In a robot car's gearbox, this gear turns the drive through a right angle and passes it on. It spins freely on a fixed 2 mm steel pin. With z along the pin, the motor's axis crosses at z = 0; its nine-tooth pinion, module 0.5 and 2.9 mm in tip radius, lies 5.05 to 9.25 mm out and is to be geared down 3:1. The next gear has 36 teeth of module 0.5 with a profile shift of −0.4, sits 11.25 mm away between z = −1.3 and 0.9, and is to turn four times slower than this one. A housing boss at z = −5.3 and another gear's hub at z = 1.4 limit the length. A 4.6 mm shaft stands beside it, also 11.25 mm away. Expect 3,200 rpm, 5 N mm at stall and a thrust toward the boss. 8,000 are needed a year.

The two ratios ask for 27 face teeth and a nine-tooth pinion. Both are moulded as one piece in acetal, which runs on the steel pin with grease.

- The face teeth lie between radii of 6.6 and 7.8 mm, within the motor pinion's length. Their tips are at z = −2 and their roots at −3.05, so the pinion dips in by 0.9 mm and keeps 0.15 mm below it.
- The disc behind them is 2.15 mm thick and 7.9 mm in radius, which leaves 11.25 − 7.9 − 2.3 = 1.05 mm to the neighbouring shaft.
- The small pinion has a profile shift of +0.4 for thicker roots, matching the −0.4 of its mate.
- The bore is 2.08 mm, and each end has 0.1 mm of play.

The mesh pushes the gear's back against the boss. The moulding gate is there too, so a countersink 0.6 mm deep removes it and no stub rubs.

The part in CadQuery (millimetres):

```python
"""Crown gear."""

import math
import cadquery as cq

PIN_D = 2
GEAR_PLAY = 0.08
MODULE, PRESSURE, BACKLASH = 0.5, 20, 0.09
PINION, CROWN = 9, 27  # teeth
SHIFT = 0.4
CROWN_Z = (-5.2, -3.05, -2, 1.3)  # back, tooth root, tooth tip, end of its pinion
CROWN_R = (6.6, 7.8)
GATE_SINK = 0.6  # the countersink that cuts a gear's ring gate away under its thrust face
DRAFT = 1


def polar(radius, angle):
    return radius * math.cos(angle), radius * math.sin(angle)


def pinion(z0, z1):
    """Involute teeth, the first at angle 0."""
    angle = math.radians(PRESSURE)
    pitch = MODULE * PINION / 2
    base, root, tip = pitch * math.cos(angle), pitch - MODULE * (1.25 - SHIFT), pitch + MODULE * (SHIFT + 0.9)

    def half(radius):
        roll = math.acos(min(base / radius, 1))
        thick = (math.pi / 2 + 2 * SHIFT * math.tan(angle)) / PINION - BACKLASH / (4 * pitch)
        return thick + math.tan(angle) - angle - math.tan(roll) + roll

    step = 2 * math.pi / PINION
    face = cq.Workplane("XY", origin=(0, 0, z0)).moveTo(*polar(root, half(root) - step))
    for k in range(PINION):
        low, high = (
            [polar(r, k * step + s * half(r)) for r in (root, base, (base + tip) / 2, tip)]
            for s in (-1, 1)
        )
        face = (
            face.lineTo(*low[0])
            .lineTo(*low[1])
            .threePointArc(low[2], low[3])
            .lineTo(*high[3])
            .threePointArc(high[2], high[1])
            .lineTo(*high[0])
        )
    return face.close().extrude(z1 - z0)


def crown_tooth():
    _, root, tip, _ = CROWN_Z
    inner, outer = CROWN_R
    return (
        cq.Workplane("YZ")
        .workplane(offset=inner)
        .polyline([(-0.52, root), (0.52, root), (0.21, tip), (-0.21, tip)])
        .close()
        .workplane(offset=outer - inner)
        .polyline([(-0.74, root), (0.74, root), (0.13, tip), (-0.13, tip)])
        .close()
        .loft(ruled=True)
    )


back, root, _, end = CROWN_Z
rim = CROWN_R[1] + 0.1
gear = (
    cq.Workplane("XZ")
    .polyline([(0, root), (rim, root), (rim - (root - back) * math.tan(math.radians(DRAFT)), back), (0, back)])
    .close()
    .revolve(360, (0, 0), (0, 1))
)

tooth = crown_tooth()
for k in range(CROWN):
    gear = gear.union(tooth.rotate((0, 0, 0), (0, 0, 1), 360 * k / CROWN))

bore = PIN_D + GEAR_PLAY
result = (
    gear.union(pinion(root, end))
    .faces("<Z")
    .workplane(origin=(0, 0, back))
    .cskHole(bore, bore + 2 * GATE_SINK, 90)
)
```
